Inside a robot's joint drive, the output's motion has to reach a ring magnet behind the driver board, and the leads that pass along the axis must be kept off the rotor, which spins at up to 5,900 rpm. Measured backward from the drive's front face, the output flange offers a 12.04 mm bore from 2.15 to 12.2 mm, the rotor's bore is 12.5 mm, and the magnet, magnetised across its diameter and 12.04 mm in the bore, sits from 52.2 to 55.5 mm; leads and plugs need a clear circle of 9.6 mm. The only load is the magnet's own inertia, and 1,650 are needed a year.

A plain tube does both jobs, so I cut it from precision stock: 12 mm outside, 0.5 mm wall, 53.35 mm long. It runs from the flange's front to the magnet's rear and is bonded at both ends, with 10 mm of length held in the flange.

The wall is thin because the room is. The rotor's bore leaves 0.25 mm all round outside, and the 11 mm bore leaves 1.4 mm over the circle that the plugs need. With next to no torque to carry, 0.5 mm is enough.

Stainless 304 is hardly magnetic. A tube of ordinary steel would draw the field of a magnet magnetised across its diameter, and weaken what the sensor reads. The ends are only deburred, so that they don't cut the leads.

CAD program (CadQuery, mm):

```python
"""Encoder tube B. Turns with the output: it carries the output's encoder ring beyond the driver, and keeps the harness off the rotor."""

import cadquery as cq

NIP = 0.15

tube = 12
TUBE_WALL = 0.5
MID_WALL = 2
PILOT = 2
OUTPUT_RING = (6.2, 9.5)

roller = (35, 60, 10)  # the output bearing's bore, outside and width
gear_l = 13
motor_l = 20
wall = roller[2] + gear_l  # depth of the mid wall
length = wall + MID_WALL + motor_l + 1  # of the housing

BACK = cq.Plane(origin=(0, 0, 0), xDir=(1, 0, 0), normal=(0, 0, -1))  # on this plane, heights are depths behind the front face
z0, z1 = PILOT + NIP, length + OUTPUT_RING[1]

result = (
    cq.Workplane(BACK)
    .workplane(offset=z0)
    .circle(tube / 2)
    .circle(tube / 2 - TUBE_WALL)
    .extrude(z1 - z0)
)
```
